A truck's drive motor stands upright and turns 90 degrees each way with its wheel. Its leads must leave exactly on the turning axis, above the encoder, so that turning only twists them. This part holds their clip there.

Datum: turning axis; z = 0 on the encoder's flange, y toward the forks.

- Two M6 brake screws at (±48.5, -28) may be shared.
- The encoder's case, 64 mm in diameter, rises to z = 23. Its leads leave the top at y = -15 and slant inward to the axis between z = 31 and 46.
- The clip's bore lies on the axis at z = 63.6. Its flat legs seat on a plane at y = -12.8, and its M6 screw sits 21 to the side.
- A fitter reaches that screw from one side only.
- A tug of 50 N on the leads, any direction.
- Vibration, brake dust. 150 a year.

The encoder stands just where a simple post would go, so the bracket straddles it. It is one piece of 3 mm S235, laser-cut, folded once and zinc-plated.

The foot lies under the two brake screws and is cut out to 64.4 mm round the encoder's case. The upright has a window 62 wide and 48 high, which clears the case and lets the encoder's leads pass through. Two legs of 29 x 3 mm remain. A 50 N tug at 63.6 mm bends them with 3.2 N m, or 37 MPa.

Above the window the plate is whole and carries the clip, with an 8.7 mm hole for a clinch nut, so the screw needs no second tool behind. The bracket is 120 mm wide to cover both brake screws. Their holes come within 6 mm of the bend, where folding would pull them oval, so they are drilled afterwards.

The model, in build123d:

```python
"""Lead bracket. Straddles the encoder under two of the brake's screws, and holds a clip on the steering axis."""

import math
from build123d import *

CLEAR = {3: 3.4, 4: 4.5, 5: 5.5, 6: 6.6, 8: 9, 10: 11, 12: 13.5, 16: 17.5}  # ISO 273 medium
MOTOR_TOP = 535
BRAKE = (128, 48.4, 112)  # diameter, length, screw circle
ENCODER_R = 32
CLIP = (20, 15, 2.8, 21)  # DIN 3016: bore, band, wall with its rubber, and bore to screw
CLIP_R = CLIP[0] / 2 + CLIP[2]
CLIP_NUT = (8.7, 0.9, 11, 4)  # self-clinching M6: shank and body, each across and long
MOTOR_CLIP_Z = 650  # on the steering axis
LEAD_BRACKET = (120, 44, 3)  # width, the foot's reach from the axis, thickness
LEAD_WINDOW = (62, 48)  # in the bracket, over the encoder


def sin(a):
    return math.sin(math.radians(a))


def cos(a):
    return math.cos(math.radians(a))


def tan(a):
    return math.tan(math.radians(a))


def polar(r, a):
    return r * cos(a), r * sin(a)


def ring(d, count, start=0):
    """Places on a bolt circle."""
    return [polar(d / 2, start + 360 * k / count) for k in range(count)]


def both(half):
    """A symmetric outline from its right half."""
    return [*half, *((-p[0], *p[1:]) for p in reversed(half) if p[0])]


def corners(points, closed):
    """Each corner (u, v[, radius]) with the ways in and out."""
    for k, p in enumerate(points):
        here = Vector(*p[:2])
        come = (here - Vector(*points[k - 1][:2])).normalized()
        go = (Vector(*points[(k + 1) % len(points)][:2]) - here).normalized()
        if not closed and k in (0, len(points) - 1):
            come = go = come if k else go
        yield here, come, go, p[2] if len(p) > 2 else 0


def path(points, closed=True):
    """Lines through the corners, each rounded by its radius."""
    runs = []
    for here, come, go, r in corners(points, closed):
        turn = come.get_angle(go) / 2
        reach = r * tan(turn)
        runs.append((here - come * reach, here + (go - come).normalized() * r * (1 / cos(turn) - 1), here + go * reach) if reach > 1e-6 else (here,))
    edges = []
    for k, run in enumerate(runs):
        if len(run) > 1:
            edges.append(Edge.make_three_point_arc(*run))
        after = runs[(k + 1) % len(runs)][0]
        if (closed or k < len(runs) - 1) and (after - run[-1]).length > 1e-6:
            edges.append(Edge.make_line(run[-1], after))
    return Wire(edges)


def inset(points, by, closed=True):
    """The same outline moved to its left: inward, if it runs anticlockwise."""
    moved = []
    for here, come, go, r in corners(points, closed):
        p = here + Vector(0, 0, 1).cross(come + go) * (by / (1 + come.dot(go)))
        moved.append((p.X, p.Y, r and r - math.copysign(1, come.cross(go).Z) * by))
    return moved


def strip(points, t):
    """The section of a bent sheet: one face as given, the other t to its left."""
    return [*points, *reversed(inset(points, t, False))]


def slab(points, low, high, plane=Plane.XY, mode=Mode.ADD, taper=0):
    """Extrudes an outline between two offsets of a plane."""
    face = Face(path(points))
    face = face if face.normal_at().Z > 0 else -face
    return extrude(plane.offset(low) * face, high - low, taper=taper, mode=mode)


def block(xs, ys, zs, r=0, mode=Mode.ADD):
    """A box between limits, its upright edges rounded by r."""
    (x0, x1), (y0, y1), zs = sorted(xs), sorted(ys), sorted(zs)
    return slab([(x0, y0, r), (x1, y0, r), (x1, y1, r), (x0, y1, r)], *zs, mode=mode)


def rounds(d, places, low, high, plane=Plane.XY, mode=Mode.ADD):
    """Round bosses at places of a plane, between two of its offsets."""
    with Locations(*[plane.location * Pos(*p, (low + high) / 2) for p in places]):
        Cylinder(d / 2, abs(high - low), mode=mode)


def bores(d, places, low, high, plane=Plane.XY):
    rounds(d, places, low, high, plane, Mode.SUBTRACT)


def span(size, middle=0):
    return middle - size / 2, middle + size / 2


CENTRE = [(0, 0)]
SIDE = Plane.YZ  # (y, z), offsets along +x
FRONT = Plane.XZ  # (x, z), offsets along -y
BRAKE_SCREWS = ring(BRAKE[2], 3, 90)
BRAKE_TOP = MOTOR_TOP + BRAKE[1]
BRACKET_Z = BRAKE_TOP + 3  # on the encoder's flange

(width, reach, t), (window, lintel) = LEAD_BRACKET, LEAD_WINDOW
seat = MOTOR_CLIP_Z - BRACKET_Z
top = seat + 14
with BuildPart() as bracket:
    slab(strip([(-reach, 0), (-CLIP_R, 0, 2 * t), (-CLIP_R, top)], t), *span(width), SIDE)
    slab(both([(width / 2, 0), (width / 2, top, 25)]), 0, reach, FRONT, Mode.INTERSECT)
    block(span(width), span(2 * reach), (0, top), 10, Mode.INTERSECT)
    slab(both([(window / 2, 0), (window / 2, lintel, 10)]), 0, CLIP_R + 3 * t, FRONT, Mode.SUBTRACT)
    bores(2 * ENCODER_R + 0.4, CENTRE, 0, t)
    bores(CLEAR[6], BRAKE_SCREWS[1:], 0, t)
    bores(CLIP_NUT[0], [(CLIP[3], seat)], CLIP_R, CLIP_R + t, FRONT)

result = bracket.part
```
